- Purpose: to close the opening in a prosthetic socket's bowl through which its anchor plate was fitted, so the limb's liner meets one smooth surface. It comes out whenever the plate's screws are checked.
- Datum: centre of the plate's top face; x forward, z up.
- Opening: straight-sided oblong with round ends, 58.6 mm across the leg and 42.6 front to back.
- Plate: tapped M3 at its centre, 6 mm thick; M3 × 8 cap screw, turned from above. Four countersunk screws lie flush round it.
- Bowl to be continued: centred 38 mm behind the datum, radius 12.5 at z 0, 23 at z 3, 35 at z 10, 47 at z 24; by z 44 it spans x −95 to 32 and y ±53.
- Load: the limb's end, at most 0.2 MPa. Sweat.
- 300 a year, to each wearer's shape.

The top has to carry on a bowl that is different for every wearer, so this is printed in PA12 from the same limb data as the socket. I extrude the oblong at 58 × 42 mm, which leaves 0.3 mm all round to lift it out, and cut it with the bowl's own surface.

Solid, it would be a heavy lump of nylon for a pressure of 0.2 MPa. I hollow it from below, leaving 2.5 mm side walls and a skin 5 mm deep measured straight down. The open underside also lets the loose powder out.

One rib, 9 mm wide, runs front to back through the middle and takes the screw. The head goes down a 6.4 mm hole and bears on 3 mm of nylon, so 5 mm of an M3 × 8 reaches into the 6 mm plate.

CAD program (build123d, mm):

```python
"""Cup filler. The centre of the plate's top face, the brief's datum, lies at (0, 0, 96) here; x is forward and z up, as in the brief."""

import functools
import math
from bisect import bisect
from itertools import accumulate
from build123d import *

CLEAR = {3: 3.4, 5: 5.5, 6: 6.6, 10: 10.5}  # clearance holes
SOCKET_ROWS = [(53, -38, 24, -26, 26, 2.6), (72, -57, 26, -35, 35, 2.4), (99, -74, 30, -46, 46, 2.3), (120, -90, 34, -53, 53, 2.2),
               (140, -99, 36, -57, 57, 2.2), (178, -105, 37, -62, 62, 2.2),
               (260, -120, 36, -72, 70, 2.2), (360, -138, 34, -84, 78, 2.3)]
SOCKET_WALL = 4
BRIM_WALL = 3.4
SOCKET_FLOOR = 96
CUP = [(SOCKET_FLOOR, 12.5), (99, 23), (106, 35), (120, 47)]  # height and radius of the bowl round the lock, which leads the liner's pin in
LOCK_X = -38
ANCHOR_D = 42
ANCHOR_W = 58
ANCHOR_T = 6
FILLER_GRIP, FILLER_WALL, FILLER_RIB = 3, 2.5, 9  # hollow from below, with a rib that takes its screw
MIN = (Align.CENTER, Align.CENTER, Align.MIN)
UPRIGHT = Plane((0, 0, 0), x_dir=(0, 0, 1), z_dir=(0, 1, 0))  # rows that run upward


def section(x, y0, y1, z0, z1, above, below, mid):
    """A rounded outline across X; fullness 2 is an ellipse, 6 nearly square."""
    y, half, edges = (y0 + y1) / 2, (y1 - y0) / 2, []
    for high, power in ((z1 - mid, above), (z0 - mid, below)):
        turns = [k * math.pi / 400 for k in range(401)]
        rise = [abs(math.sin(t)) ** (2 / power) if 0 < k < 400 else 0 for k, t in enumerate(turns)]
        fine = [Vector(x, y + half * math.copysign(abs(math.cos(t)) ** (2 / power), math.cos(t)), mid + high * r) for t, r in zip(turns, rise)]
        run = [0, *accumulate((b - a).length for a, b in zip(fine, fine[1:]))]
        spots = [(bisect(run, s := run[-1] * k / 12) - 1, s) for k in range(1, 12)]
        points = [fine[0], *(fine[i] + (fine[i + 1] - fine[i]) * ((s - run[i]) / (run[i + 1] - run[i])) for i, s in spots), fine[-1]]
        ways = [Vector(0, 0, math.copysign(run[-1] / 12, way * high)) for way in (1, -1)]
        edges.append(Edge.make_spline(points, ways, parameters=list(range(13)), scale=False))
    return Wire(edges)


def even(rows, count):
    """Rows at even steps, on curves that pass through the given ones and never overshoot them."""
    steps = [math.hypot(b[0] - a[0], max(abs(v - u) for u, v in zip(a[1:5], b[1:5]))) for a, b in zip(rows, rows[1:])]
    rates = [[(v - u) / h for u, v in zip(a, b)] for a, b, h in zip(rows, rows[1:], steps)]
    slopes = [rates[0], *([2 * p * q / (p + q) if p * q > 0 else 0 for p, q in zip(a, b)] for a, b in zip(rates, rates[1:])), rates[-1]]
    out = []
    for i in range(count):
        s, k = i * sum(steps) / (count - 1), 0
        while k < len(steps) - 1 and s > steps[k]:
            s, k = s - steps[k], k + 1
        t, h = s / steps[k], steps[k]
        out.append([(1 + 2 * t) * (1 - t) ** 2 * a + t * (1 - t) ** 2 * h * p + t * t * (3 - 2 * t) * b + t * t * (t - 1) * h * q
                    for a, b, p, q in zip(rows[k], rows[k + 1], slopes[k], slopes[k + 1])])
    return out


def inset(rows, wall):
    """The same rows, a wall further in."""
    out = []
    for k, row in enumerate(rows):
        a, b = rows[max(k - 1, 0)], rows[min(k + 1, len(rows) - 1)]
        sides = [row[i] + wall * math.hypot(1, (b[i] - a[i]) / (b[0] - a[0])) * (1 if i % 2 else -1) for i in range(1, 5)]
        out.append((row[0], *sides, *row[5:]))
    return out


def upright_body(rows, count=24):
    """A smooth solid through rows (height, back, front, y0, y1, fullness)."""
    rows = [(*r, r[5], (r[3] + r[4]) / 2) for r in rows]
    return Solid.make_loft([UPRIGHT * section(*r) for r in even(rows, count)])


def socket_room():
    return [(z, LOCK_X - r, LOCK_X + r, -r, r, 2) for z, r in CUP] + inset(SOCKET_ROWS, SOCKET_WALL)[4:-1] + inset(SOCKET_ROWS, BRIM_WALL)[-1:]


@functools.cache
def limb_room(wall=0):
    """The inside of the socket, a wall further in."""
    return upright_body(inset(socket_room(), wall), 40)


def anchor_sketch(play=0):
    with BuildSketch() as sketch:
        SlotOverall(ANCHOR_W + 2 * play, ANCHOR_D + 2 * play, rotation=90)
    return sketch.sketch


WELL_H = 60  # the anchor's way down through the cup

with BuildPart() as hollow:
    with BuildSketch(Plane.XY.offset(SOCKET_FLOOR)):
        add(anchor_sketch(-FILLER_WALL))
        Rectangle(ANCHOR_W, FILLER_RIB, mode=Mode.SUBTRACT)
    extrude(amount=WELL_H - ANCHOR_T)
    add(limb_room().moved(Pos(0, 0, -2 * FILLER_WALL)), mode=Mode.SUBTRACT)
with BuildPart() as filler:
    extrude(Plane.XY.offset(SOCKET_FLOOR) * anchor_sketch(), WELL_H - ANCHOR_T)
    add([limb_room(), hollow.part], mode=Mode.SUBTRACT)
    with Locations((0, 0, SOCKET_FLOOR + FILLER_GRIP)):
        Cylinder(3.2, WELL_H, align=MIN, mode=Mode.SUBTRACT)
        Hole(CLEAR[3] / 2 + 0.1, FILLER_GRIP + 1)

result = filler.part
```
